I need the iron for our stator. The stator is a ring of twelve equal teeth, 30° each, and every tooth is wound alone before the ring is closed. The iron is 23 mm long.

Measured from the motor's axis: the rotor is 31.75 mm across and wants about 0.375 mm of air. The ring is shrunk into a 54 mm bore with 0.1 mm interference on diameter. A 2 mm pin from the housing reaches 1 mm inside that bore and keys one tooth against turning. An insulating cap on each end of a tooth has a 1 mm locating pin at radius 24.7.

On each flank lies a coil of up to seven wires in a row, 0.87 mm over the enamel, with alternate rows shifted by half a wire. Allow 0.22 mm for film at each end of the row. Peak flux in a tooth is about 0.13 mWb, at 250 Hz. Volume is 20,000 motors a year.

At 250 Hz solid iron would lose too much to eddy currents, so the tooth is a stack of thin sheets: 46 of 0.5 mm M400-50A make the 23 mm. That is about 11 million sheets a year, a job for a stamping die. The strip carries bonding varnish, so the pack needs no rivets or welds.

The tooth is 3.7 mm wide: 0.13 mWb / (3.7 x 23 mm²) gives 1.5 T. Its flank is 7.0 mm long, because seven and a half wires and two films take 7.5 x 0.87 + 0.44 = 6.97 mm.

The shoe spreads at the 32.5 mm bore and leaves a 1.8 mm slot mouth. Each yoke end has a 0.5 mm vee, raised on one side and sunk on the other, so neighbouring teeth locate each other as the ring closes. The outside is 54.1 mm for the shrink fit.

A groove in the back, 2.2 wide and 1.1 deep, clears the housing's pin and gives the winder a grip. A 1.1 mm hole takes the cap's pin. All twelve teeth use the same sheet.

The part in build123d (millimetres):

```python
"""Stator lamination. One tooth, along +x, with its twelfth of the yoke."""

import math
from build123d import *

FRAME = 60
STATOR_D, STATOR_BORE = 54, 32.5
LAMINATION_T = 0.5
STATOR_PRESS = 0.1  # on diameter; in the widest H7 bore 0.07, and 0.028 of that is left at 100 C
TEETH = 12
TOOTH_W = 3.7
SHOE, YOKE = 17.1, 24.1  # from the axis to both ends of a tooth's flank
SLOT_MOUTH = 1.8
SLOT_R = 0.3
TONGUE = 0.5  # a vee on one end of each yoke enters the next
BACK_GROOVE_W, BACK_GROOVE_DEPTH = 2.2, 1.1  # the winder grips here, and the top tooth runs on the housing's pin
PIN_D = 1
PIN_R = 24.7
PIN_PLAY = 0.1


def turned(x, y, degrees):
    c, s = math.cos(math.radians(degrees)), math.sin(math.radians(degrees))
    return (x * c - y * s, x * s + y * c)


def oblong(x0, x1, y0, y1, *radius):
    return [(x0, y0, *radius), (x1, y0, *radius), (x1, y1, *radius), (x0, y1, *radius)]


def face_of(points):
    clockwise = sum(a[0] * b[1] - b[0] * a[1] for a, b in zip(points, [*points[1:], points[0]])) < 0
    face = Face(Wire.make_polygon([p[:2] for p in (points[::-1] if clockwise else points)]))
    for radius in sorted({p[2] for p in points if len(p) > 2}):
        corners = [Vector(p[:2]) for p in points if p[2:] == (radius,)]
        face = face.fillet_2d(radius, [v for v in face.vertices() if any((Vector(v) - c).length < 1e-6 for c in corners)])
    return face


class Outline(BaseSketchObject):
    """A polygon through (x, y) or (x, y, corner radius)."""

    def __init__(self, points, mode=Mode.ADD):
        super().__init__(face_of(points), mode=mode)


SLOT_SLOPE = math.tan(math.radians(180 / TEETH))  # of the slot's middle line, beside the tooth along +x


def tooth_side(way):
    """From the tip of the shoe, along the flank and the yoke, to the end of the joint with the next (1) or the last (-1) tooth."""
    half, bore, outside = 180 / TEETH, STATOR_BORE / 2, (STATOR_D + STATOR_PRESS) / 2
    root = math.hypot(YOKE, YOKE * SLOT_SLOPE)
    tip = turned(math.sqrt(bore ** 2 - (SLOT_MOUTH / 2) ** 2), -SLOT_MOUTH / 2, half)
    side = [tip, (SHOE, SHOE * SLOT_SLOPE - SLOT_MOUTH / 2 * root / YOKE), (SHOE, TOOTH_W / 2, SLOT_R), (YOKE, TOOTH_W / 2, SLOT_R),
            turned(root, 0, half), turned((root + outside) / 2, way * TONGUE, half), turned(outside, 0, half)]
    return [(x, way * y, *radius) for x, y, *radius in side]


BACK_GROOVE = oblong(STATOR_D / 2 - BACK_GROOVE_DEPTH, FRAME, -BACK_GROOVE_W / 2, BACK_GROOVE_W / 2)

with BuildPart() as lamination:
    with BuildSketch():
        Outline([*tooth_side(-1), (FRAME, 0), *tooth_side(1)[::-1]])
        Circle((STATOR_D + STATOR_PRESS) / 2, mode=Mode.INTERSECT)
        Circle(STATOR_BORE / 2, mode=Mode.SUBTRACT)
        Outline(BACK_GROOVE, mode=Mode.SUBTRACT)
        with Locations((PIN_R, 0)):
            Circle((PIN_D + PIN_PLAY) / 2, mode=Mode.SUBTRACT)
    extrude(amount=LAMINATION_T)

result = lamination.part
```
